Beside a gantry's base module a drag chain has to lie and roll in a trough of its own. The table is z = 0. The chain's fixed pin is y = 0, with y toward its bend, and its middle is x = 0.

The chain is 48 mm wide and 23 mm high. Its fixed end has two 3.4 mm holes at x = ±12, y = -18, and is held from above. Its lower run reaches as far as y = 616.

The module's wall stands at x = -30, from y = -75 to 630. A slot runs along it at z = 28 for M3 square nuts, and this is the only thing to fasten to. The outer side is open, and a fitter can reach in from there. A bracket travels overhead at z = 74.5.

An M4 earth point is needed at x = -22, y = -50. Dry hall, 200 machines a year, one trough on each.

A long, light trough with a few holes is a sheet part: 1.5 mm 5052, laser-cut, bent into a U and anodised. It is 712 mm long, 7 mm more than the wall beside it, and 60 mm wide, which gives the chain 4.5 mm on each side. The walls are 41 mm high, so they guide the lower run and stay well below the bracket.

The inner wall lies against the module. Five 3.4 mm holes at z = 28, 153 mm apart, take screws into the slot's nuts. The outer wall would block the screwdriver, so it has a 6 mm hole opposite each one.

The chain's end can't be bolted from below, because the floor lies on the table. Two 3 mm holes take pressed-in studs, and nuts go on from above. The earth point is a 4 mm hole for a stud of the same kind. Anodising insulates, so the floor's upper face must be masked 10 mm across round this hole, to leave bare metal under the 8 mm earth lug. The walls' upper corners are rounded by 1.5 mm.

The part in build123d (millimetres):

```python
"""X tray."""

from typing import NamedTuple
from build123d import *

UP, DOWN, AHEAD, BACK, RIGHT, LEFT = (0, 0, 1), (0, 0, -1), (0, 1, 0), (0, -1, 0), (1, 0, 0), (-1, 0, 0)
HANGS = (Align.CENTER, Align.CENTER, Align.MAX)
PITCH = {2.5: 0.45, 3: 0.5, 4: 0.7, 5: 0.8, 6: 1, 8: 1, 12: 1}  # M8 and M12 are fine threads
CLEARANCE = {2.5: 2.9, 3: 3.4, 4: 4.5, 5: 5.5, 6: 6.6}
COUNTERBORE = {2.5: 5, 3: 6, 4: 8, 5: 9, 6: 11}


class Wide:
    """The 102 mm module: both base modules and the beam."""
    prefix = ""
    half, wall_top, wall_inside, foot_chamfer = 51, 44, 40.5, 4
    slot_z, slot_depth, side_lines = 28, 4, (11, 18, 22)
    seat, seat_edge, rib, trough = 9, 35, (18, 20.5, 10.5), 5.5  # rib: from, to, top
    cover_half, cover_low, cover_edge, crown, cover_wall, cover_line = 39.5, 56.5, 60, 65.5, 1.8, 28.5
    cover_rib, cover_ribs = 3.5, (25.2, 32.2)
    pad, pad_half, cover_screw_x, cover_screw_seat = 62, 15, 10.5, 64
    cover_screw_tail, cover_screw_housing = 14, -10
    cap, cap_screws = 7, [(43.5, 26.5), (23.5, 6)]
    tail, housing, mount, tail_half, housing_half = 18, 28, 54, 39, 36.5
    ledge = (14, 54.5)  # the housing carries the cover on a ledge, under which the carriage runs: long, underside
    tail_shoulder, housing_shoulder, relief, hold_x, hold_seat = 38, 50, (44, 2), 31, 17
    tail_hold, housing_hold, housing_dowel = 8, 10, 19
    mount_screws, mount_dowel, mount_grip, mount_low = [(30, 24), (30, 46)], (30, 35), 32, 4.5
    mount_relief = (0.5, 12)  # the mount seats on the housing alone, clear of the body's end: deep, top
    carriage, carriage_half, ear_inside, ear_top, deck, wing, belly_half = 110, 50, 40.5, 68, 53, 45, 39
    ear_holes, ear_spare = (44.5, 46), -8
    flag_y, flag_screws, flag_length, flag_sheet = 28, (8, 62), 30, 1.5
    keel_half, keel, grease, nipple = 13, 16.5, (-25, 49), 5  # the blocks bear on the keel's flanks
    rails, rail, rail_pitch, rail_screw = (-26.5, 26.5), (12, 8), 25, 3  # MGN12
    blocks, block, block_holes = (-25, 32), (27, 45.4, 13), 20  # MGN12H
    axis, screw, lead, screw_bore = 35, 16, 20, 20
    nut, nut_flange, nut_circle = (28, 47), (48, 40, 10), 38  # DIN 69051 flange: across, flats, thick
    nut_screw, nut_turns, nut_spare = 5, (0, 45, 135, 180), (225, 315)  # the two lowest holes lie beside the keel and stay empty
    fixed, floating, clip, shaft_end = (12, 28, 8), (10, 26, 8), 8, 10  # 7001 and 6000
    room, retainer_circle, retainer_turn, mount_bore = 44, 36, 45, 36
    coupling, clamp, clamp_x, clamp_seat = (30, 30, 10), 3, 10.5, 4  # across, long, hub
    bumper, bumper_stud, bumper_pocket = (14, 20, 12), 4, 18  # across, long, stroke
    tail_bumper, housing_bumper = (32, 31), (22, 42)  # on the carriage's two ends
    frame, pilot, motor_circle, motor_screw, motor_turns = 60, (50, 3), 70, 5, (45, 135, 225, 315)  # 60 mm servo face
    shaft, motor_flange, motor_foot = (14, 30), 8, 0


SPAN = 544
BRIDGE_Y = 433
BEAM_Y = 396
BEAM_Z = 139
COLUMN_X = 268
BEAM_TOP = BEAM_Z + Wide.half
ADAPTER = 12
COLUMN_Y = BEAM_Y - Wide.ear_top - ADAPTER
TRAY_WIDE, TRAY_HIGH, TRAY_SHEET, DRIVER_HOLE = 60, 41, 1.5, 6
TRAY_WINDOWS, TRAY_WINDOW = ((92, 165), (305, 412)), 10  # the Y switches slide in these: from and to along the beam, wide
LINK_HIGH = 23
LINK_BAR = 2.5
LINK_SCREW = 18
LEAD_CLIPS = {"X": (200, 320, 440, 560), "Y": (185, 280), "Z": (288, 388)}  # along the module
JUNCTION_SCREW = 21
TRAY_BOND = (-22, -50)
BEAM_BOND = (482, 36)


class Module(NamedTuple):
    """One linear module. Lengths count from the outer face of its end cap."""
    name: str
    size: type
    place: Location
    cover_end: float
    body_end: float
    rail_length: float
    stroke: float  # rated; the bumpers stand a few millimetres beyond it
    at: float  # the carriage's middle
    base: str
    slide: str
    motor_length: float = 0  # none on the idle side
    encoder: float = 0  # its cap's length
    encoder_across: float = 0

    @property
    def letter(self):
        return self.name[0]

    @property
    def housing_at(self):
        return self.cover_end - self.size.housing

    @property
    def travel(self):
        """The carriage's middle where the two pairs of bumpers first touch."""
        s = self.size
        _, long, stroke = s.bumper
        return s.cap + s.tail + long + s.carriage / 2, self.housing_at - (stroke if s is Wide else long) - s.carriage / 2

    @property
    def rail_at(self):
        return (self.size.cap + self.size.tail + self.housing_at - self.rail_length) / 2


X = Module("X", Wide, Location(), 705, 705, 645, 500, BRIDGE_Y, "frame", "bridge", 108, 24, 60)
Y = Module("Y", Wide, Plane((SPAN, BEAM_Y, BEAM_Z), UP, BACK).location, 451, 584, 395, 250, SPAN - COLUMN_X, "bridge", "column", 71, 20, 44)


class Chain(NamedTuple):
    """A drag chain in its tray. Its origin is the fixed pin, with y toward the bend."""
    letter: str
    place: Location
    wide: float
    cables: tuple  # side by side
    cable: float  # their diameter: the radius is 7.5 times this or more
    lane: float  # from cable to cable
    radius: float
    rise: float  # of the moving pin over the fixed one
    camber: float  # radius of the arch of the upper run
    links: int
    end: float  # the moving pin
    way: int  # how the axis moves it
    base: str
    slide: str
    tray: tuple  # middle across, from, to
    tray_screws: tuple

    @property
    def lanes(self):
        return {name: self.lane * ((len(self.cables) - 1) / 2 - k) for k, name in enumerate(self.cables)}


X_CHAIN = Chain("X", Location((-Wide.half - TRAY_WIDE / 2, 630, TRAY_SHEET + LINK_HIGH / 2), (0, 0, 180)),
                48, ("Y power", "Z power", "Y encoder", "Z encoder", "Y switches"), 4.8, 7.2,  # one slim size that suits the bend
                38, 76, 3000, 24, 275, -1, "frame", "bridge", (0, -82, 630), range(-32, 581, 153))
Y_CHAIN = Chain("Y", Location((385, 391, BEAM_TOP + TRAY_SHEET + LINK_HIGH / 2), (0, 0, -90)),
                36, ("Z switches", "Z encoder", "Z power", "Z brake"), 3.5, 6,
                28, 52, 1500, 11, -75, 1, "bridge", "column", (9, -430, 155), (-415, -285, -75, 125))
Y_SHELF = BEAM_TOP + TRAY_SHEET + Y_CHAIN.rise
Y_BRACKET_AT = Location((COLUMN_X, COLUMN_Y + ADAPTER, Y_SHELF))
Y_FLOOR = BEAM_TOP + TRAY_SHEET  # plugs and saddles lie in the Y tray
Y_PLUG_AT = {"power": Pos(0, 362, Y_FLOOR), "encoder": Pos(48, 373, Y_FLOOR)}
Z_PLUG_AT = {"encoder": Pos(160, 392, Y_FLOOR), "power": Pos(225, 399, Y_FLOOR)}  # the cables of the Y chain begin here
Y_SADDLE_AT = {"Cable saddle": Location((10, Y_CHAIN.place.position.Y + 2 * X_CHAIN.lane, Y_FLOOR), (0, 0, -90)),
               "Z cable saddle": Location((290, Y_CHAIN.place.position.Y - 2.5 * Y_CHAIN.lane, Y_FLOOR), (0, 0, 90))}
JUNCTION_AT = {"X": Plane((Wide.housing_half, X.cover_end + 26, 54), AHEAD, RIGHT).location, "Y": Pos(106, 380, Y_FLOOR), "Z": Y_BRACKET_AT * Pos(-18, 30, 0)}


class Holes(NamedTuple):
    """Like holes: their mouths, the way into the metal, and the depth of the full diameter."""
    name: str
    at: list
    way: tuple
    d: float
    depth: float
    kind: str = "drill"  # or tap, ream
    blind: bool = False
    counterbore: tuple = (0, 0)
    countersink: float = 0

    @property
    def drill_d(self):
        return {"drill": self.d, "tap": self.d - PITCH.get(self.d, 0), "ream": round(self.d) - 0.2}[self.kind]

    @property
    def drill_depth(self):
        return self.depth + self.blind * (2 * PITCH[self.d] if self.kind == "tap" else 1)

    def seats(self, below=None):
        """A place in each hole with z out of it: where the screw's head bears, or so far below the mouth."""
        below = self.counterbore[1] if below is None else below
        return [Plane(Vector(p) + Vector(self.way) * below, AHEAD if self.way[0] else RIGHT, -Vector(self.way)).location for p in self.at]


def cleared(name, at, way, d, depth, grip=None):
    """Clearance holes, counterbored to leave the grip under the head."""
    return Holes(name, at, way, CLEARANCE[d], depth, counterbore=(COUNTERBORE[d], depth - grip) if grip and grip < depth else (0, 0))


def both(points):
    """The points and their mirror images across x = 0."""
    return [(side * x, *rest) for side in (-1, 1) for x, *rest in points[::side]]


def point(place, *p):
    return tuple((place * Pos(*p)).position)


def drill(patterns):
    """Cuts hole patterns into the part that is being built."""
    for h in patterns.values():
        with Locations(*h.seats(0)):
            Cylinder(h.d / 2, h.depth, align=HANGS, mode=Mode.SUBTRACT)
            if h.blind:
                Cylinder(h.drill_d / 2, h.drill_depth, align=HANGS, mode=Mode.SUBTRACT)
            if h.counterbore[0]:
                Cylinder(h.counterbore[0] / 2, h.counterbore[1], align=HANGS, mode=Mode.SUBTRACT)
            if h.countersink:
                Cone(h.d / 2, h.countersink / 2, (h.countersink - h.d) / 2, align=HANGS, mode=Mode.SUBTRACT)


def table(*patterns):
    return {h.name: h for h in patterns}


def on_slot(m, y, out=0):
    """On the slot in a wide module's right wall, with z out of the wall and y along it."""
    return m.place * Plane((Wide.half + out, y, Wide.slot_z), DOWN, RIGHT).location


def end_link_holes(c, moving):
    """Both end links are screwed down through their floors. The moving one lies upside down."""
    way = 1 if moving else -1
    return table(cleared("end", both([(c.wide / 2 - 12, way * LINK_SCREW, way * (LINK_HIGH / 2 - LINK_BAR))]), (0, 0, way), 3, LINK_BAR))


def tray_at(c):
    return c.place * Pos(c.tray[0], 0, -LINK_HIGH / 2 - TRAY_SHEET)


def tray_holes(c):
    studs = Holes("stud", [(x - c.tray[0], y, TRAY_SHEET) for x, y, _ in end_link_holes(c, False)["end"].at], DOWN, 3, TRAY_SHEET)
    if c is X_CHAIN:
        return table(studs, cleared("slot", [(TRAY_SHEET - TRAY_WIDE / 2, y, Wide.slot_z) for y in c.tray_screws], LEFT, 3, TRAY_SHEET),
                     Holes("driver", [(TRAY_WIDE / 2, y, Wide.slot_z) for y in c.tray_screws], LEFT, DRIVER_HOLE, TRAY_SHEET),
                     Holes("earth", [(*TRAY_BOND, TRAY_SHEET)], DOWN, 4, TRAY_SHEET))
    own = tray_at(c).inverse()
    feet = [at * Pos(JUNCTION_SCREW, 0, 0) for at in (*Y_PLUG_AT.values(), JUNCTION_AT["Y"], *Z_PLUG_AT.values())] + [*Y_SADDLE_AT.values()]
    return table(studs, cleared("slot", [(TRAY_WIDE / 2 - Wide.wall_top + Wide.slot_z, y, TRAY_SHEET) for y in c.tray_screws], DOWN, 3, TRAY_SHEET),
                 Holes("foot", [point(own * at, 0, 0, 0) for at in feet], DOWN, 3, TRAY_SHEET),
                 cleared("clip", [point(own * on_slot(Y, y), 0, 0, TRAY_SHEET) for y in LEAD_CLIPS["Y"]], DOWN, 3, TRAY_SHEET),
                 cleared("earth", [point(own * Y.place, Wide.half + TRAY_SHEET, *BEAM_BOND)], DOWN, 4, TRAY_SHEET))


class Fold(NamedTuple):
    """A bent sheet seen along its bends: the corners of its middle line, its thickness and inside radius."""
    plane: Plane
    line: list
    t: float
    r: float

    def section(self, offset):
        with BuildSketch() as section:
            with BuildLine():
                FilletPolyline(*self.line, radius=self.r + self.t / 2)
            trace(line_width=self.t)
        return self.plane.offset(offset) * section.sketch


def folded(fold, start, end):
    """Adds the bent sheet between two offsets of its plane to the part that is being built."""
    extrude(fold.section(start), amount=end - start, dir=fold.plane.z_dir)


TRAY_FOLD = Fold(Plane.XZ, both([((TRAY_WIDE - TRAY_SHEET) / 2, z) for z in (TRAY_SHEET / 2, TRAY_HIGH)]), TRAY_SHEET, TRAY_SHEET)
c = X_CHAIN

with BuildPart() as part:
    folded(TRAY_FOLD, -c.tray[2], -c.tray[1])
    fillet(part.edges().filter_by(Axis.X).group_by(Axis.Z)[-1], TRAY_SHEET)
    if c is Y_CHAIN:
        for start, end in TRAY_WINDOWS:
            with BuildSketch(Plane(tray_at(c).inverse() * on_slot(Y, (start + end) / 2))):
                RectangleRounded(TRAY_WINDOW, end - start, 2)
            extrude(amount=TRAY_SHEET, mode=Mode.SUBTRACT)
    drill(tray_holes(c))

result = part.part
```
